The back half of a round camera housing, hung under a helicopter's nose, needs a light cover against rain and wind. It carries no other load.

The datum is the point where the tilt axis crosses the line of sight.

- The cover starts on a flat metal ring 52 mm ahead of it. Six M4 screws, evenly spaced 126 mm from the line of sight, the first in line with the tilt axis, stand 7 mm out of the ring.
- Two 34 mm round supports enter along the tilt axis, one from each side. The cover turns about them.
- Inside, a plate's corners reach 121.4 mm from the line of sight, 75 mm behind the datum. Its ends stand 120 mm out along the tilt axis, and the cover slides on over it from behind. Cables reach 140 mm back near the centre.
- Outside, the fork that carries the housing stands 149 mm out along the tilt axis.

-20 to 55 °C, 40 a year.

Forty covers a year don't repay a mould, and this one has a bulging shape with bosses inside. Printed in PA12 powder it needs neither tooling nor draft. It is then painted.

The wall is 2 mm. Two arcs that run into each other form the outline: 140 mm radius at the rim, 146 mm at its widest and closed 149 mm behind the datum. That leaves 3 mm to the fork and 7 mm behind the cables.

Six pillars grow out of the wall at the rim, 14 mm deep. Each has a 5.6 mm hole, 10 mm deep, for a heat-set M4 insert, since threads in nylon would wear each time the housing is opened. The usual M4 insert wants that size; a 5 mm hole would be 0.6 mm too tight. The pillar keeps 2.7 mm of nylon around it. Two 36 mm holes clear the supports by 1 mm all round. Rain can creep in there and would stay in a closed cover. So each print gets two 5 mm drain holes along the bottom, drilled by hand before painting, midway between the two lowest pillars: one straight below the datum, 52 mm behind the rim, and one 6 mm behind the rim. At 40 covers a year that is little work. The model below is the print before drilling and doesn't show the holes, so the order must name them. The first lets the water out when the camera looks level. From about 15° down the rim is the lowest spot, and the second hole takes over; while the camera looks steeply down, some stays at the rim.

The tight spots are the plate's ends, which two pillars pass by 0.5 mm as the cover slides on. A print can be off by nearly that much, so the first one must be tried on.

The plate's corners need more than that. From 20 down to -20 °C nylon shrinks about 0.3% more than the metal inside, which brings the wall some 0.5 mm closer. If the two arcs met 135 mm from the line of sight, the corners would have only 0.6 mm, and a cover that fits in the workshop could press on them in frost. So the arcs meet at 137 mm, which gives nearly 2 mm at the corners: enough for frost and a poor print together. The pillars would pass the plate's ends by barely 0.1 mm in such frost, so the cover is then taken off and put on indoors.

The part in CadQuery (millimetres):

```python
"""Rear shell. The origin is the datum; z points back along the line of sight, x along the tilt axis and y up."""

import math
import cadquery as cq

PLATE = 3
SEAM_X = -55
BALL_WALL = 2
SCOOP_R = 126
REAR_SHELL = [(140, SEAM_X + PLATE), (137, 50), (0, 149)]  # clears the plate's corners in frost
PILLAR = [(-5.5, -5.5), (20, -5.5), (20, 5.5), (-5.5, 5.5)]


def shell_body(curve, wall):
    """The solid of revolution under a shell's curve, or the room inside it: arcs that run into each other, from the pole to the seam."""
    points = [cq.Vector(r, z) for r, z in curve[::-1]]
    inward = cq.Vector(0, -1)  # from the curve to the arc's centre
    profile = cq.Workplane("XZ").moveTo(points[0].x, points[0].y - wall)
    for a, b in zip(points, points[1:]):
        chord = b - a
        radius = chord.dot(chord) / (2 * chord.dot(inward))
        centre = a + inward * radius
        middle = centre + ((a + b) * 0.5 - centre).normalized() * (radius - wall)
        inward = (centre - b).normalized()
        end = b + inward * wall
        profile = profile.threePointArc(middle.toTuple()[:2], end.toTuple()[:2])
    past = end.y - wall  # the room runs on past the seam
    if wall:
        profile = profile.lineTo(end.x, past)
    return (
        profile.lineTo(0, past)
        .close()
        .revolve(360, (0, 0), (0, 1))
        .rotate((0, 0, 0), (0, 0, 1), 30)
    )


def make_rear_shell():
    rim = REAR_SHELL[0][1]
    pillar = (
        cq.Workplane("XY")
        .polyline(PILLAR)
        .close()
        .extrude(18)
        .edges("|Z and <X")
        .fillet(5)
        .translate((SCOOP_R, 0, rim - 4))
    )
    room = shell_body(REAR_SHELL, BALL_WALL)
    for k in range(6):
        room = room.cut(pillar.rotate((0, 0, 0), (0, 0, 1), k * 60))

    inserts = (
        cq.Workplane("XY", origin=(0, 0, rim))
        .polarArray(SCOOP_R, 0, 360, 6)
        .circle(5.6 / 2)
        .extrude(10)
    )
    tilt_axis = cq.Workplane("YZ").circle(36 / 2).extrude(160, both=True)
    return (
        shell_body(REAR_SHELL, 0)
        .cut(room)
        .cut(inserts)  # for inserts
        # not modelled: the two 5 mm drains, drilled in the print along y at x = 0, z = 0 and z = -46, through the bottom wall only
        .cut(tilt_axis)
    )


result = make_rear_shell()
```
